Each of our underwater vehicles has two camera windows, and each window needs something to hold it down on its seal: 40 a year. The window is a clear disc, 32 mm across and 8 mm thick, on a flat plastic seat. Under it a ring of 1.5 mm cord, 27 mm inside diameter, lies in a groove 1.1 mm deep. Round it the seat has four M3 threads, 6.8 mm deep, on a 41 mm circle.

The pocket is 51 mm across, and there are 17 mm above the seat before the next part. The camera looks out through an aperture below the window, 20 mm wide at the nose and 17 mm at the belly, so keep the view open. Water at up to 2 MPa presses the window onto its seat; in air the squeezed ring and up to 0.07 MPa from inside push it off. Seawater and fresh water.

Depth pressure seats the window by itself, so this ring only has to squeeze the seal and keep the disc in place on deck. I turn it from 6061 and anodise it against seawater.

It is 50 mm across and 10 mm thick. The recess is 32.3 mm wide and 8 mm deep, the window's own thickness. The ring therefore comes down on the seat as the window does, and the screws can't bend the disc. That fails if the window is the thicker of the two, so I turn each recess 0 to 0.1 mm deeper than its window measures. The cord is then squeezed from 1.5 to between 1.1 and 1.2 mm.

A 2 mm lip holds the window's rim. Its eye is 24 mm, wider than the aperture, and flares by 1 mm at the front to clear the edge of the picture. Four countersunk M3 screws on the 41 mm circle end flush; at 16 mm long they enter the seat by 6 mm, inside its 6.8 mm of thread.

The model, in CadQuery:

```python
"""Window retainer."""

import cadquery as cq

CLEAR = {2.5: 2.7, 3: 3.4, 4: 4.5, 5: 5.5, 6: 6.6}  # clearance holes
SINK = 2.24  # countersink across a thread's diameter, ISO 10642
EDGE = 0.5  # chamfer on edges and lead-ins
WINDOW_SEAT_D = 32.3
WINDOW_T = 8
RETAINER_D, RETAINER_T, RETAINER_EYE, RETAINER_FLARE, RETAINER_PCD = 50, 10, 24, 1, 41

seat_r, eye_r, rim_r = WINDOW_SEAT_D / 2, RETAINER_EYE / 2, RETAINER_D / 2
section = [
    (seat_r + EDGE, 0),
    (rim_r - EDGE, 0),
    (rim_r, EDGE),
    (rim_r, RETAINER_T - EDGE),
    (rim_r - EDGE, RETAINER_T),
    (eye_r + RETAINER_FLARE, RETAINER_T),
    (eye_r, RETAINER_T - RETAINER_FLARE),
    (eye_r, WINDOW_T),
    (seat_r, WINDOW_T),
    (seat_r, EDGE),
]
retainer = (
    cq.Workplane("XZ")
    .polyline(section)
    .close()
    .revolve(360, (0, 0, 0), (0, 1, 0))
    .faces(">Z")
    .workplane(origin=(0, 0, RETAINER_T))
    .polarArray(RETAINER_PCD / 2, 45, 360, 4)
    .cskHole(CLEAR[3], 3 * SINK, 90)
)

result = retainer
```
